We need the ring that touches the ball on a small game robot. The ball is a pool ball, 57 mm and 170 g, met at up to 0.7 m/s, with its centre within 0.5 mm of the ring's mid-height. When the ball glances off, the ring should turn with it.

It runs in a groove between two hard shells. From the mid-plane, the groove reaches 5.8 mm up and down. Its floor has a radius of 77.6 mm at the middle and 77.7 at the edges, and the shells' brims cover it out to radius 81. The ball must never touch the brims. The whole robot has to stay under 190 mm across. Indoor use; 10,000 a year.

A soft, hard-wearing ring that must slide points to TPU, injection moulded in one piece. It is 11 mm high, which leaves 0.3 mm under each brim, and its bore leaves 0.65 mm to the groove's floor. A soft moulding this large scatters in diameter, and a tight ring wouldn't turn.

The outside is crowned and reaches radius 85 at mid-height. The ball therefore touches near the middle, 4 mm outside the brims, and still clears them when the ring is pushed in by its play. The shoulders are rounded by 2 mm.

The mould parts at mid-height. Bore and dimples both widen by 1° from there, so the halves open straight. The 100 upright dimples are 1.2 mm deep and leave 5.5 mm of section behind them.

The model, in build123d:

```python
"""Bumper."""

import functools
import math
from build123d import *

DRAFT = 1.0
GROOVE_R = 77.7
BUMPER_R, BUMPER_SHOULDER_R, BUMPER_HALF = 85.0, 82.3, 5.5
BUMPER_PLAY = 0.55  # radial; ring and shells scatter by 0.5 together at the worst
DIMPLES, DIMPLE_D, DIMPLE_DEPTH = 100, 3.2, 1.2


def lean(height, draft=DRAFT):
    return abs(height) * math.tan(math.radians(draft))


def turned(*profile, arc=360):
    """An outline of (r, z) points, revolved about z."""
    with BuildPart() as body:
        with BuildSketch(Plane.XZ.rotated((0, 0, -arc / 2 if arc < 360 else 0))):
            with BuildLine():
                Polyline(*profile, close=True)
            make_face()
        revolve(axis=Axis.Z, revolution_arc=arc)
    return body.part


@functools.cache
def make_bumper():
    bore_r = GROOVE_R + BUMPER_PLAY
    with BuildPart() as bumper:
        with BuildSketch(Plane.XZ) as section:
            with BuildLine():
                ThreePointArc((BUMPER_SHOULDER_R, BUMPER_HALF), (BUMPER_R, 0), (BUMPER_SHOULDER_R, -BUMPER_HALF))
                for side in (1, -1):
                    Polyline((BUMPER_SHOULDER_R, side * BUMPER_HALF), (bore_r + lean(BUMPER_HALF), side * BUMPER_HALF), (bore_r, 0))
            make_face()
            fillet(section.vertices().group_by(Axis.X)[-1], 2.0)
        revolve(axis=Axis.Z)
        with PolarLocations(BUMPER_R - DIMPLE_DEPTH + DIMPLE_D / 2, DIMPLES, start_angle=180 / DIMPLES):
            add(turned((0, -BUMPER_HALF), (DIMPLE_D / 2 + lean(BUMPER_HALF), -BUMPER_HALF), (DIMPLE_D / 2, 0),
                       (DIMPLE_D / 2 + lean(BUMPER_HALF), BUMPER_HALF), (0, BUMPER_HALF)), mode=Mode.SUBTRACT)
    return bumper.part


result = make_bumper()
```
